Some engines take their mixture through a hose, but our carburettor ends in a flat flange. Design the piece between that flange and a stub of aluminium tube, 57 mm outside with a 1.5 mm wall.

Datum: the flange's centre. Four M6 x 28 screws on a 65 mm square pass through your piece under spring washers 1.6 mm thick and 11.8 mm across. They then cross 3.7 mm of gaskets and sheet, and need at least 8 mm of thread in the flange. The gasket is 85 mm square with a 54 mm opening.

Idle suction of 0.65 bar presses flange and tube together with about 166 N. The joint must be airtight, permanent and smooth inside. Petrol, 80 °C, vibration. Volume: 200 a year.

The screws set the thickness: 28 − 1.6 − 3.7 − 8 leaves at most 14.7 mm. At 13 mm they get 9.7 mm of reach.

Phenolic laminate bears petrol and the heat, and comes as flat plate, so both faces stay as pressed and only the outline and holes are milled. The outline is 86 mm square, just over the gasket.

The tube sits in a 57.2 mm socket, 11 mm deep, which leaves 0.1 mm all round for epoxy. It stops on a 2 mm ledge with a 54 mm opening, equal to the tube's bore, so the mixture meets no step. Suction presses the tube on that ledge: 166 N on π x 55.5 x 1.5 = 262 mm² is only 0.6 MPa. The epoxy seals the joint and holds it against vibration.

The tube's end and the socket's wall are coated with epoxy before the tube goes in, and what squeezes into the bore is wiped off. Two 4 mm holes, drilled from two edges at mid thickness, let in more epoxy after the tube is in place. They can't fill the joint alone: the epoxy would run out at the socket's mouth, 3.5 mm from each hole, before it crept the 67 mm round to the far side. A 1 mm chamfer at the socket's mouth leads the tube in.

The part in build123d (millimetres):

```python
"""Adapter. The origin is the centre of its gasket face, 3.7 mm from the flange's centre; z points toward the tube."""

from build123d import *

BOLT_SQUARE = 65  # four-bolt carburettor flange, 2 9/16 inch
FLANGE_BOLTS = [(sx * BOLT_SQUARE / 2, sz * BOLT_SQUARE / 2) for sx in (-1, 1) for sz in (1, -1)]
OUTLET_D = 54
LEAD_IN = 0.5
M6_CLEAR = 6.6
ADAPTER_W, ADAPTER_T = 86, 13
ADAPTER_SOCKET_D, ADAPTER_SOCKET_DEPTH, ADAPTER_CHAMFER, GLUE_HOLE_D = 57.2, 11, 1, 4
GLUE_HOLE_SIDES = [Vector(0, 1, 0), Vector(-1, 0, 0)]  # the adapter's edges at +Y and -X
Z = Vector(0, 0, 1)


def drill(at, way, *steps, lead_in=0):
    """Cuts a stepped hole into the piece being built; steps are (diameter, depth)."""
    corners, top = [(0, 0), (steps[0][0] / 2 + lead_in, 0)] if lead_in else [(0, 0)], lead_in
    for d, depth in steps:
        corners, top = [*corners, (d / 2, top), (d / 2, depth)], depth
    revolve(Plane(at, z_dir=way) * half_section([*corners, (0, top)]), Axis(at, way), mode=Mode.SUBTRACT)


def half_section(points):
    """A turned piece's half section, from (radius, z) corners."""
    with BuildSketch(Plane.XZ, mode=Mode.PRIVATE) as section:
        with BuildLine():
            Polyline(points, close=True)
        make_face()
    return section.sketch


def flange_holes():
    """Cuts the air way and the four bolt holes out of the sketch being built."""
    Circle(OUTLET_D / 2, mode=Mode.SUBTRACT)
    with Locations(*FLANGE_BOLTS):
        Circle(M6_CLEAR / 2, mode=Mode.SUBTRACT)


with BuildPart() as adapter:
    with BuildSketch():
        Rectangle(ADAPTER_W, ADAPTER_W)
        flange_holes()
    extrude(amount=ADAPTER_T)
    chamfer(adapter.faces().sort_by(Axis.Z)[-1].outer_wire().edges(), LEAD_IN)
    drill((0, 0, ADAPTER_T), -Z, (ADAPTER_SOCKET_D, ADAPTER_SOCKET_DEPTH), lead_in=ADAPTER_CHAMFER)
    for side in GLUE_HOLE_SIDES:
        drill(side * ADAPTER_W / 2 + Z * ADAPTER_T / 2, -side, (GLUE_HOLE_D, ADAPTER_W / 2), lead_in=LEAD_IN)

result = adapter.part
```
